Conductor from one pole of a main switch down to the uppermost busbar of a 400 V panel.

- Datum: the switch terminal's M8 thread, for distances downward; the panel's face, for heights.
- The terminal's flat face is 24 mm above the panel. It is silver-plated copper.
- The busbar crosses 190 mm below. It is 25 mm wide, its back is 46 mm above the panel, and it has a 9 mm hole.
- In between, the conductor runs through two current transformers, fixed beforehand. Their windows are 27 mm wide, from 23 to 29 mm high, and extend from 30 to 70 and from 90 to 130 mm below the terminal.
- The next busbar's edge is 217 mm below the terminal.
- Once the panel is fitted, tools reach it only from the front.
- 144 A continuous.
- Cabinet air, −45 °C upward.
- Order quantity: 300 a year.

The bar must thread two narrow windows and then step up 18 mm to lie behind the busbar. A flat strip with one joggle does that, laser-cut and bent twice.

**Section.** Aluminium 25 × 4 mm passes the windows with 1 mm on every side. It carries 144 / 100 = 1.4 A/mm², so dearer copper isn't needed. But bare aluminium corrodes against the switch's silvered copper when damp condenses on the joint, which then runs hot. So the bar is tin-plated all over, after bending and before the nut is pressed in. The tin is alloyed with 1 to 3% of bismuth, because pure tin can crumble to powder in long frost, and this cabinet falls to −45 °C.

**Joggle.** Two 60° bends begin about 158 mm below the terminal, well past the second transformer. The upper bend ends 13 mm before the busbar's bolt. Half the busbar is 12.5 mm, so its upper half beds fully on flat metal.

**Ends**
- At the switch: a plain 9 mm hole. This end goes up through the windows, so nothing may stand out from it.
- At the busbar: a 10.5 mm hole for a press nut in the back. The joint can then be tightened from the front alone. The nut would not pass a 6 mm window, but this end never enters one.

The bar stops 12 mm past the lower bolt, 15 mm short of the next busbar.

The part in CadQuery (millimetres):

```python
"""Dropper A."""

from math import radians, tan
import cadquery as cq

CLEAR = {4: 4.5, 5: 5.5, 6: 6.6, 8: 9, 10: 11, 12: 13.5, 16: 18}
PRESS_NUT_HOLE = 10.5
BAR_W, BAR_T = 25, 4  # aluminium, plated with tin-bismuth after bending
SWITCH_Z = 2870
SWITCH_BASE_T = 20
TERMINAL_Z = 90
BAR_H, BUS_H = SWITCH_BASE_T + BAR_T, 46  # undersides of droppers and busbars over the panel
BUS_Z = (2590, 2550, 2510)
JOGGLE_SLOPE, JOGGLE_LAND = 60, 17  # the land: from the upper bend to the middle of the busbar
BEND_R = 5  # inside radius

width = BAR_W
length = SWITCH_Z - TERMINAL_Z - BUS_Z[0]

low, high = BAR_H + BAR_T / 2, BUS_H - BAR_T / 2
knee = length - JOGGLE_LAND
foot = knee - (high - low) / tan(radians(JOGGLE_SLOPE))
miter = BAR_T / 2 * tan(radians(JOGGLE_SLOPE / 2))  # shift of the sharp corners from the middle line

# it ends 15 short of the next busbar
part = (
    cq.Workplane("YZ")
    .polyline([
        (-10, low - BAR_T / 2),
        (foot + miter, low - BAR_T / 2),
        (knee + miter, high - BAR_T / 2),
        (length + 12, high - BAR_T / 2),
        (length + 12, high + BAR_T / 2),
        (knee - miter, high + BAR_T / 2),
        (foot - miter, low + BAR_T / 2),
        (-10, low + BAR_T / 2),
    ])
    .close()
    .extrude(width / 2, both=True)
)

# inside and outside of the two bends
part = part.edges(
    cq.selectors.NearestToPointSelector((0, foot - miter, low + BAR_T / 2))
    + cq.selectors.NearestToPointSelector((0, knee + miter, high - BAR_T / 2))
).fillet(BEND_R)
part = part.edges(
    cq.selectors.NearestToPointSelector((0, foot + miter, low - BAR_T / 2))
    + cq.selectors.NearestToPointSelector((0, knee - miter, high + BAR_T / 2))
).fillet(BEND_R + BAR_T)

part = part.cut(cq.Workplane("XY").circle(CLEAR[8] / 2).extrude(2 * BUS_H))
part = part.cut(cq.Workplane("XY").center(0, length).circle(PRESS_NUT_HOLE / 2).extrude(2 * BUS_H))

result = part
```
